The last sheet of a motor's stator core must close a stack of 179 sheets as it leaves the press, and must not lock onto the next stack. About the core's axis, the sheet below has a 58 mm bore, a 100.09 mm rim, twelve teeth 7.5 mm wide starting at 0 degrees, slots from 30.8 to 45.3 mm in radius with 3 mm mouths, and six pegs, 2 mm across and 0.3 mm high, on a 94 mm circle from 30 degrees; between them, at 0, 120 and 240 degrees, an insulator's pegs of up to 2.3 mm pass through. Places of pegs and openings agree only to about 0.08 mm, and the sheet has to stay on until the core is wound and shrunk into its housing. Yearly need: 20,000.

Magnetically this is one more sheet, so it keeps the stack's outline and its 0.5 mm M400-50A. What differs is the grip. It has no pegs of its own, so the next stack starts free.

Six tight round holes would fight over 0.08 mm of scatter. Instead three pegs enter radial slots, 120 degrees apart, 3 mm long and 1.92 mm wide. Each slot grips its peg by the flanks and lets it lie further in or out. Three slots fix two shifts and one turn, and no more, so an error in place moves the sheet a little and strains nothing. The other three pegs stand in 2.4 mm holes, with 0.2 mm all round.

The slots leave 1.5 mm of steel to the rim, three times the sheet's thickness. The grip only has to carry the sheet from press to winding; later the housing holds it. The insulator's holes are 2.5 mm.

The model, in CadQuery:

```python
"""Stator end lamination."""

import math
import cadquery as cq

SHEET = 0.5
LOCK_D = 2
GRIPS = 3
GRIP_L = 3
GRIP_TIGHT = 0.08
LOCK_FREE_D = 2.4
GRIP_W = LOCK_D - GRIP_TIGHT
STATOR_D, STATOR_BORE, STATOR_LOCKS = 100, 58, 6
STATOR_OVER = 0.09
TEETH, TOOTH_W, SLOT_TOP, SLOT_FLOOR, SLOT_MOUTH, SLOT_CORNER = 12, 7.5, 30.8, 45.3, 3, 0.8
HALF_PITCH = 180 / TEETH
PEGS = 3
PEG_CIRCLE = 94
PEG_HOLE = 2.5


def tan(degrees):
    return math.tan(math.radians(degrees))


def slot_half_width(radius, inset=0.0):
    """Between teeth with parallel flanks."""
    return radius * tan(HALF_PITCH) - (TOOTH_W / 2 + inset) / math.cos(math.radians(HALF_PITCH))


def slot_corners():
    """A slot along +X, with its mouth open to the bore."""
    half = [
        (STATOR_BORE / 2 - 1, SLOT_MOUTH / 2),
        (SLOT_TOP, SLOT_MOUTH / 2),
        (SLOT_TOP, slot_half_width(SLOT_TOP)),
        (SLOT_FLOOR, slot_half_width(SLOT_FLOOR)),
    ]
    return [(x, -y) for x, y in half] + half[::-1]


LOCK_PITCH = 360 / STATOR_LOCKS
FIRST_LOCK = LOCK_PITCH / 2  # behind every second tooth, where the flux parts


def stator_outline():
    outline = (
        cq.Workplane("XY")
        .circle((STATOR_D + STATOR_OVER) / 2)
        .circle(STATOR_BORE / 2)
        .extrude(SHEET)
    )
    slot = (
        cq.Workplane("XY")
        .polyline(slot_corners())
        .close()
        .extrude(SHEET)
        .edges("|Z")
        .filter(lambda edge: abs(edge.Center().y) > SLOT_MOUTH)
        .fillet(SLOT_CORNER)
    )
    for k in range(TEETH):
        outline = outline.cut(slot.rotate((0, 0, 0), (0, 0, 1), HALF_PITCH + k * 360 / TEETH))
    return outline.polarArray(PEG_CIRCLE / 2, 0, 360, PEGS).circle(PEG_HOLE / 2).cutBlind(SHEET)


# grip slots and free holes take turns around the locks
result = (
    stator_outline()
    .polarArray(PEG_CIRCLE / 2, FIRST_LOCK, 360, GRIPS)
    .slot2D(GRIP_L, GRIP_W)
    .cutBlind(SHEET)
    .polarArray(PEG_CIRCLE / 2, FIRST_LOCK + LOCK_PITCH, 360, STATOR_LOCKS - GRIPS)
    .circle(LOCK_FREE_D / 2)
    .cutBlind(SHEET)
)
```
